A mobile hot-food cabinet needs a floor that joins its side walls to its wheels. Sizes in mm from the centre of the floor's top face; x across, y toward the rear, z up.

- Side walls weld on top, inner faces at x ±336. Their corner posts reach x ±387.5 and y ±281.
- Caster channels, 102 wide and 555 long, weld underneath with their open side up, centred on x ±333. The casters bolt on at z −37. Each channel's bottom has a 16 mm hole for hose and spills, the left one at (−364, 140), the right one at (364, −140).
- Door magnets with M4 studs face front and rear at x ±24, y ±281, z −10.5.
- A 12 mm overflow hose passes down at (−364, 140). Spills in either side cavity, between x 338 and 386, must run out.
- About 220 kg of cabinet, food and fluid comes down through the walls.
- Steam, grease and daily wiping.
- 400 a year.

The walls stand over the caster channels, 336 against 333 mm from the middle, so their load doesn't cross the floor's long span. The floor only bridges the channel's two legs. I use 1.52 mm 304 sheet, which welds to walls of the same steel.

At 400 a year it is laser cut and folded: a pan of 775 x 562 mm with four flanges 37 mm deep. The flanges stiffen the floor, at front and rear right under the corner posts, reach down to the caster plane and hide the channels. At the corners they leave a 0.4 mm seam.

Four 5.4 mm holes in the long flanges take M4 clinch nuts for the magnets. Their edges lie 7.8 mm from the floor face, clear of the bend, which ends at 3 mm.

A 16 mm hole lets the 12 mm hose through with 2 mm to spare all round, so that side cavity drains past it. A second one, diagonally opposite, drains the other cavity and makes the pan the same when turned half round.

The part in CadQuery (millimetres):

```python
"""Base. Built as it is folded, flanges up; it goes in upside down."""

import cadquery as cq

T = 1.52
SEAM = 0.4  # left open between the flanges at a folded corner
CLINCH_HOLE = {4: 5.4, 5: 6.4, 6: 8.7}  # for nuts; a stud's hole is its thread's size
WIDTH = 775
DEPTH = 562
BASE_Z = 130
FLOOR_Z = 167
CEILING_Z = 906
WALL_H = CEILING_Z - FLOOR_Z
MAGNET_X = 24
MAGNET_Z = 380
MANIFOLD_X = 364
SPILL_DOWN, SPILL_HOLE = (-MANIFOLD_X, 140), 16  # where the spill hose runs down the left side and out under the base
UP = (True, True, False)


def strip(plane, t, width, height, reach):
    """A folded sheet with a flange up at each side, reaching as far both ways from the plane."""
    x, bend = width / 2, 2 * t
    return (
        cq.Workplane(plane)
        .moveTo(-x, height)
        .lineTo(-x, bend)
        .tangentArcPoint((bend, -bend))
        .lineTo(x - bend, 0)
        .tangentArcPoint((bend, bend))
        .lineTo(x, height)
        .lineTo(x - t, height)
        .lineTo(x - t, bend)
        .tangentArcPoint((-t, -t))
        .lineTo(bend - x, t)
        .tangentArcPoint((-t, t))
        .lineTo(t - x, height)
        .close()
        .extrude(reach, both=True)
    )


def tray(length, width, height, t):
    """A pan on z = 0 with four flanges that close at the corners."""
    x, y, bend = length / 2, width / 2, 2 * t
    flanges = cq.Workplane("XY", origin=(0, 0, bend))
    short = flanges.pushPoints([(t / 2 - x, 0), (x - t / 2, 0)]).box(
        t, width - 2 * (t + SEAM), height - bend, centered=UP
    )
    long = flanges.pushPoints([(0, t / 2 - y), (0, y - t / 2)]).box(
        length, t, height - bend, centered=UP
    )
    return (
        strip("XZ", t, length, height, y - bend)
        .union(strip("YZ", t, width, height, x - bend))
        .union(short)
        .union(long)
    )


catch_z = MAGNET_Z - WALL_H / 2
catch_holes = (
    cq.Workplane("XZ")
    .pushPoints([(-MAGNET_X, catch_z), (MAGNET_X, catch_z)])
    .circle(CLINCH_HOLE[4] / 2)
    .extrude(DEPTH, both=True)
)
# they also drain the side walls
spill_holes = (
    cq.Workplane("XY")
    .pushPoints([(-s * SPILL_DOWN[0], s * SPILL_DOWN[1]) for s in (-1, 1)])
    .circle(SPILL_HOLE / 2)
    .extrude(12, both=True)
)

result = tray(WIDTH, DEPTH, FLOOR_Z - BASE_Z, T).cut(catch_holes).cut(spill_holes)
```
